- Turns the push of a lead screw into the swing of a robot gripper's two fingers.
- Datum: the screw's axis, y; x across, toward the fingers.
- Screw: M6 × 1, stainless steel, greased, pushing with about 275 N at most. Travel is about 20 mm.
- It slides in a window of the gripper's frame, 28 mm wide and 8 mm thick, with 3.5 mm corners at the end where it stops. The frame must keep it from turning with the screw.
- Two forked cranks straddle the frame, 8.4 mm apart inside and 14 mm over all. Their slots, 3.05 mm wide, take 3 mm pins at x = ±10.5. The crank tips come to 5.1 mm from the axis.
- 800 a year; indoors, many cycles.

A steel screw wants a softer partner that does not seize, so the nut is phosphor bronze. It is milled from plate, as its shape is a flat outline with a thicker middle.

The body is 27.95 mm wide and 8 thick. In the 28 mm window it has 0.025 mm on each side, so the window's edges stop it within 0.4°, and its ends rise only 0.09 mm. The cranks are 0.2 mm away: with 0.1 mm on each side the body could turn 1.5° and its ends rise 0.36 mm, so it would bear on them first. Its width is held to ±0.02 mm, and the frame's designer is asked to mill the window to 28 H8 (up to 0.033 mm over). The body then always slides, and at worst its ends rise 0.18 mm. Its 3.6 mm corners clear those of the window.

An M6 thread in 8 mm of metal would have only 1 mm of wall. A boss 11 mm thick raises that to 2.5. It is 9 mm wide, so it ends 4.5 mm from the axis and clears the crank tips by 0.6 mm.

The length of 10 mm gives ten turns of thread. 275 N over about 90 mm² of flank is 3.1 MPa.

The pins are pressed into 2.98 mm reamed holes and stand out on both sides, so each fork is driven evenly, with up to 140 N along the screw at each pin.

The part in CadQuery (millimetres):

```python
"""Gripper nut."""

import cadquery as cq

PRESS = 0.02
FRAME_T = 8
FRAME_WINDOW = 14
NUT_PLAY = 0.05  # of the body in the frame's window, which keeps it from turning; body within 0.02 either way, window H8
NUT_PIN, NUT_L, NUT_BOSS_W, NUT_BOSS_T, LEAD_SCREW = 10.5, 10, 9, 11, 6

nut = (
    cq.Workplane("XY")
    .box(2 * FRAME_WINDOW - NUT_PLAY, NUT_L, FRAME_T)
    .edges("|Z")
    .fillet(3.6)
    .union(cq.Workplane("XY").box(NUT_BOSS_W, NUT_L, NUT_BOSS_T))
)

# crank pins
nut = (
    nut.faces(">Z")
    .workplane(origin=(0, 0, 0))
    .pushPoints([(NUT_PIN, 0), (-NUT_PIN, 0)])
    .hole(3 - PRESS)
)

# lead screw thread
nut = nut.faces("<Y").workplane(origin=(0, 0, 0)).hole(LEAD_SCREW)

result = nut
```
